A trim piece is needed round an opening in the white-painted ABS front cover of a treatment-room cart, to hide the raw edge of the 4 mm sheet from hands and cleaning cloths. With heights from the floor, the opening is 240 mm wide with a half-round foot whose lowest point is at 592 mm; the cover's face is upright there, then curves back through 57° on a radius of 170 mm and ends at a seam 800 mm up, with 16 mm of cover left beside the opening. It meets oil and disinfectant, carries no load, and 200 are made a year.

The trim must follow a curved face and lie tight on it. I cut it flat from 2 mm ABS V0 and hot-bend it. Solvent cement joins it to the ABS cover without screws, bare on bare before both are painted, so there are no heads to collect oil.

It is a U-shaped band 10 mm wide. Seven millimetres lie on the cover as the bonding land, leaving 9 mm of cover visible outside. The other 3 mm stand over the opening and hide the cut edge. Hands and cloths meet the trim's own edges in place of the cover's, and square ones would be no kinder than the edge they hide. So I round all but those of the bonding land to 0.5 mm, while the trim is still flat; 1 mm of the lip's 2 mm edge stays straight between the two roundings.

Sprung cold round the 170 mm curve, the sheet would carry 2 / (2 × 171) = 0.6% strain for good, always trying to peel the bond. Hot bending removes that. Both legs end at the cover's seam, so the cover comes off with its trim. At 200 a year a mould for such a thin, long U would not pay.

The model, in CadQuery:

```python
"""Front rim."""

import math
import cadquery as cq

PROFILE = [(-65, 226, 25), (-65, 742, 170), (195, 908, 120)]
BAND_W = 272
BAND_FOOT = 223
SEAM = 0.6
FRONT_SEAM = 0.35  # share of the sloping front
OPENING_W, OPENING_FOOT = 240, 592
RIM_W, RIM_T, RIM_LIP = 7, 2, 3
RIM_EDGE = 0.5  # radius of the edges that hands and cloths meet


def strip(outside, inside, width):
    """A band along part of the profile, between two depths under its surface."""
    (x, z, radius), (next_x, next_z, _) = PROFILE[1:3]
    turn = math.atan2(next_x - x, next_z - z)
    length = FRONT_SEAM * math.hypot(next_x - x, next_z - z) - SEAM

    def bend(depth, angle):
        r = radius - depth
        return (x + radius - r * math.cos(angle), z - radius * math.tan(turn / 2) + r * math.sin(angle))

    def end(depth):
        return (
            x + length * math.sin(turn) + depth * math.cos(turn),
            z + length * math.cos(turn) - depth * math.sin(turn),
        )

    return (
        cq.Workplane("XZ")
        .moveTo(x + outside, BAND_FOOT)
        .lineTo(*bend(outside, 0))
        .threePointArc(bend(outside, turn / 2), bend(outside, turn))
        .lineTo(*end(outside))
        .lineTo(*end(inside))
        .lineTo(*bend(inside, turn))
        .threePointArc(bend(inside, turn / 2), bend(inside, 0))
        .lineTo(x + inside, BAND_FOOT)
        .close()
        .extrude(width / 2, both=True)
    )


def opening(more=0.0):
    """The round-ended opening, as the front has it."""
    reach = 600
    return (
        cq.Workplane("YZ", origin=(PROFILE[0][0] - 20, 0, OPENING_FOOT + reach / 2))
        .slot2D(reach + 2 * more, OPENING_W + 2 * more, 90)
        .extrude(140)
    )


def make_rim():
    """The raised edge of a cover's opening; its lip stands over the cut edge of the cover."""
    rim = strip(-RIM_T, 0, BAND_W).intersect(opening(RIM_W)).cut(opening(-RIM_LIP))
    cover = strip(0, RIM_T, BAND_W).cut(opening()).val()

    def exposed(edge):
        """Whether an edge lies clear of the cover."""
        middle = cq.Vertex.makeVertex(*edge.positionAt(0.5).toTuple())
        return cover.distance(middle) > 0.1

    # where faces run on smoothly, along X or Y, there is no edge to round
    return rim.edges(">Z or (not (|X or |Y))").filter(exposed).fillet(RIM_EDGE)


result = make_rim()
```
